We need the soft outside of an 8 g ladybird cat toy, with the legs that it travels on.

- A spinning weight inside shakes the toy with 0.77 N, 167 times a second. The legs must turn this into travel, nose first, on smooth floors.
- Datum: x from the nose, z up from the floor, in mm.
- It sits on a clear ABS shell: back of radius up to 7.85 about z 8.7, lower edge z 9.1, tail x 40.5, with spots and a stripe standing 0.7 proud that must stay visible. The bare head is a dome of radius 6.5 at x 7.1.
- The shell is open underneath, 11.2 wide. A box 9.4 wide hangs through it to z 1.2.
- It hits furniture first and must not mark it. Cats bite and claw it; owners wipe it.
- Whole toy within 50 × 21 × 20.
- 500,000 a year.

Legs, bumper and colour can all be one piece of rubber. I mould red TPE, about 65 Shore A, straight over the shell: it bonds to the ABS, and the proud spots shut off against the mould and stay clear. The cover is 0.7 mm thick, level with them.

Travel needs legs that push forward when they are pressed down, so they lean back 2.9 mm over 8.4 mm of height. There are seven a side at a pitch of 3.4, tapering from 1.8 × 1.4 at the root to 1.5 × 1.2 at the foot. They stand 1.0 mm or more clear of the box at the root. Two slides form them.

Their roots sit on a ledge 0.9 thick that lies under the shell's solid edge, so the core still draws straight out. A rounded rim 1.4 high stands about 0.65 outside the back and takes the knocks. Two antennae, 1.1 to 0.8 thick, complete the ladybird.

CAD program (CadQuery, mm):

```python
"""Skin."""

import math
import cadquery as cq

SKIN = 0.7
ROOF = 1  # of the upper shell
DRAFT = 1
EDGE_Z = 9.1  # lower edge of the upper shell
HEAD_X, HEAD_Z, HEAD_R = 7.1, 10, 6.5
BACK_PLAN = [(6.5, 5.5), (9, 6.5), (12, 7.4), (16, 8.1), (21, 8.45), (26, 8.55), (31, 8.3), (35, 7.6), (38, 6.25), (40.2, 3.9), (41.2, 0)]
NECK_ANGLE = 25
BACK_HALF = max(y for _, y in BACK_PLAN)
CROWN_X, BACK_AXIS_Z = 28, 8.7
CROWN_Z = BACK_AXIS_Z + BACK_HALF
BACK_PITCH = 1.5  # nose down
RIM_PLAN = [(-0.1, 0), (0.6, 3.1), (2.1, 5.3), (4.4, 6.8), (7, 7.3), (9.3, 7.35), (12, 8), (16, 8.7), (21, 9.1), (26, 9.2), (31, 8.95), (35, 8.3), (38.4, 6.8), (40.9, 4.1), (41.9, 0)]
RIM_Z0, RIM_Z1, RIM_R = 8.2, 9.6, 0.5
RIM_MID = (RIM_Z0 + RIM_Z1) / 2
SPOTS = [(15.2, 4.8, 3.8, 3.4), (22.7, 5.3, 2.4, 2.2), (32, 4.6, 6.8, 4.5)]  # x, y, length, width
CENTRE_SPOT_X, CENTRE_SPOT_D = 22.8, 4.3
SPINE_W, SPINE_BLEND = 1.4, 0.8
FLARE_X0, FLARE_X1, FLARE_END, FLARE_W = 30.5, 39.5, 40.1, 5.4
ANTENNA_PATH = [(1.6, 2.7, RIM_MID), (-0.8, 3.15, 9.9), (-2.2, 3.5, 11.4)]
ANTENNA_DS, KNOB_D = [1.1, 1, 0.9, 0.85, 0.8], 1  # from root to tip
LEG_X, LEG_PITCH = 12.5, 3.4
LEG_GROUPS = [(4, 5.7), (2, 6.7), (1, 5.9)]  # from the front: count, inner face at the root
LEG_ROWS = [(8.4, 0, 1.8, 1.4), (5.6, 0.5, 1.6, 1.3), (2.8, 1.5, 1.5, 1.25), (0, 2.9, 1.5, 1.2)]  # z, lean back, length, thickness
LEG_SPLAY, LEG_R, FOOT_R = 0.5, 0.5, 0.35
LEGS = [(LEG_X + k * LEG_PITCH, y) for k, y in enumerate(y for count, y in LEG_GROUPS for _ in range(count))]
CELL_X = 30.1
POCKET_D = 11.9
WELL_X1 = CELL_X + POCKET_D / 2
HATCH_W, SHUT_OFF = 11.2, 0.3  # opening under the upper shell, and the bare land round its ends


def tan(angle):
    return math.tan(math.radians(angle))


def level(z):
    return cq.Workplane("XY", origin=(0, 0, z))


def back(inset=0):
    """The back above the shell's edge, or the same so far under its surface."""
    neck = math.radians(NECK_ANGLE)
    ends = [cq.Vector(math.cos(neck), math.sin(neck), 0), cq.Vector(0, -1, 0)]
    outline = cq.Edge.makeSpline([cq.Vector(x, y, 0) for x, y in BACK_PLAN], tangents=ends, scale=False)
    marks = [0.0]  # the spline's parameter runs with the chords between its points
    for p, q in zip(BACK_PLAN, BACK_PLAN[1:]):
        marks.append(marks[-1] + math.dist(p, q))
    points = []
    for (x, y), t in zip(BACK_PLAN, marks):
        along = outline.tangentAt(t, mode="parameter")
        points.append(cq.Vector(x + along.y * inset, y - along.x * inset, 0))
    turned = (
        cq.Workplane(cq.Plane(origin=(0, 0, 0), xDir=(1, 0, 0), normal=(0, 1, 0)))
        .spline(points, tangents=ends, scale=False)
        .lineTo(points[0].x, 0)
        .close()
        .revolve(360, (0, 0, 0), (1, 0, 0))
    )
    above = level(EDGE_Z).box(200, 200, 100, centered=(True, True, False))
    return (
        turned.rotate((CROWN_X, 0, 0), (CROWN_X, 1, 0), -BACK_PITCH)
        .translate((0, 0, BACK_AXIS_Z))
        .intersect(above)
    )


def dome():
    """The head: half a ball on a short, drafted skirt."""

    def ball(angle):
        a = math.radians(angle)
        return HEAD_X + HEAD_R * math.cos(a), HEAD_Z + HEAD_R * math.sin(a)

    x, z = ball(180 - DRAFT)
    return (
        cq.Workplane("XZ")
        .moveTo(HEAD_X, HEAD_Z + HEAD_R)
        .threePointArc(ball(135), (x, z))
        .lineTo(x - (z - EDGE_Z) * tan(DRAFT), EDGE_Z)
        .lineTo(HEAD_X, EDGE_Z)
        .close()
        .revolve(360, (HEAD_X, 0, 0), (HEAD_X, 1, 0))
    )


def windows():
    """The spots and the flared spine, as upright prisms."""
    z0, z1 = RIM_Z1 + ROOF, CROWN_Z + ROOF
    # the flare's arc leaves the spine along x
    dx, dy = FLARE_X1 - FLARE_X0, (FLARE_W - SPINE_W) / 2
    radius, half = (dx**2 + dy**2) / (2 * dy), math.atan2(dy, dx)
    mid_x = FLARE_X0 + radius * math.sin(half)
    mid_y = SPINE_W / 2 + radius * (1 - math.cos(half))
    prisms = (
        level(z0)
        .moveTo(HEAD_X, -SPINE_W / 2)
        .lineTo(HEAD_X, SPINE_W / 2)
        .lineTo(FLARE_X0, SPINE_W / 2)
        .threePointArc((mid_x, mid_y), (FLARE_X1, FLARE_W / 2))
        .threePointArc((FLARE_END, 0), (FLARE_X1, -FLARE_W / 2))
        .threePointArc((mid_x, -mid_y), (FLARE_X0, -SPINE_W / 2))
        .close()
        .extrude(z1 - z0)
    )
    centre_spot = level(z0).center(CENTRE_SPOT_X, 0).circle(CENTRE_SPOT_D / 2).extrude(z1 - z0)
    corners = cq.selectors.BoxSelector(
        (CENTRE_SPOT_X - CENTRE_SPOT_D, -CENTRE_SPOT_D, z0),
        (CENTRE_SPOT_X + CENTRE_SPOT_D, CENTRE_SPOT_D, z1),
    )
    prisms = prisms.union(centre_spot).edges("|Z").edges(corners).fillet(SPINE_BLEND)
    for x, y, length, width in SPOTS:
        spots = level(z0).pushPoints([(x, y), (x, -y)]).ellipse(length / 2, width / 2).extrude(z1 - z0)
        prisms = prisms.union(spots)
    return prisms


def leg():
    """One leg of the +Y row, rooted at x = 0, y = 0."""
    root_z = LEG_ROWS[0][0]
    sections = [
        cq.Sketch()
        .rect(length, 2 * thick)
        .vertices()
        .fillet(LEG_R)
        .reset()
        .moved(cq.Location(cq.Vector(lean, (root_z - z) * tan(LEG_SPLAY), z)))
        for z, lean, length, thick in LEG_ROWS
    ]
    limb = cq.Workplane("XY").placeSketch(*sections).loft().faces("<Z").edges().fillet(FOOT_R)
    splay = math.radians(LEG_SPLAY)
    inner_face = cq.Plane(origin=(0, 0, root_z), xDir=(1, 0, 0), normal=(0, math.cos(splay), math.sin(splay)))
    return limb.intersect(cq.Workplane(inner_face).box(40, 40, 20, centered=(True, True, False)))


def rim():
    """The rim as a full plate, with the antennae."""
    line = cq.Edge.makeThreePointArc(*[cq.Vector(*p) for p in ANTENNA_PATH])
    planes = [
        cq.Plane(origin=line.positionAt(t), xDir=line.normal(), normal=line.tangentAt(t))
        for t in (k / (len(ANTENNA_DS) - 1) for k in range(len(ANTENNA_DS)))
    ]
    sections = [cq.Workplane(plane).circle(d / 2).val() for plane, d in zip(planes, ANTENNA_DS)]
    knob = cq.Workplane(planes[-1]).sphere(KNOB_D / 2)
    antenna = cq.Workplane(obj=cq.Solid.makeLoft(sections)).union(knob)
    plate = (
        level(RIM_Z0)
        .spline(RIM_PLAN[::-1] + [(x, -y) for x, y in RIM_PLAN[1:-1]], periodic=True, makeWire=True)
        .extrude(RIM_Z1 - RIM_Z0)
        .edges("<Z or >Z")
        .fillet(RIM_R)
    )
    return plate.union(antenna).union(antenna.mirror("XZ"))


def hatch():
    """The opening in the skin's underside through which the box hangs. It is nowhere narrower than the shell's hollow, so the core draws straight out."""
    tail, corner = BACK_PLAN[-1][0] - SKIN - ROOF + SHUT_OFF, WELL_X1 + SHUT_OFF
    opening = (
        level(RIM_Z0)
        .moveTo(HEAD_X, -HATCH_W / 2)
        .lineTo(corner, -HATCH_W / 2)
        .threePointArc((tail, 0), (corner, HATCH_W / 2))
        .lineTo(HEAD_X, HATCH_W / 2)
        .close()
        .extrude(EDGE_Z - RIM_Z0)
    )
    head = level(RIM_Z0).center(HEAD_X, 0).circle(HEAD_R - ROOF + SHUT_OFF).extrude(EDGE_Z - RIM_Z0)
    return opening.union(head)


skin = rim().union(back())
skin = skin.cut(back(SKIN)).cut(dome()).cut(windows())
skin = skin.cut(hatch())
limb = leg().val()
row = cq.Workplane(obj=cq.Compound.makeCompound([limb.moved(cq.Location(cq.Vector(x, y, 0))) for x, y in LEGS]))
skin = skin.union(row).union(row.mirror("XZ"))

result = skin
```
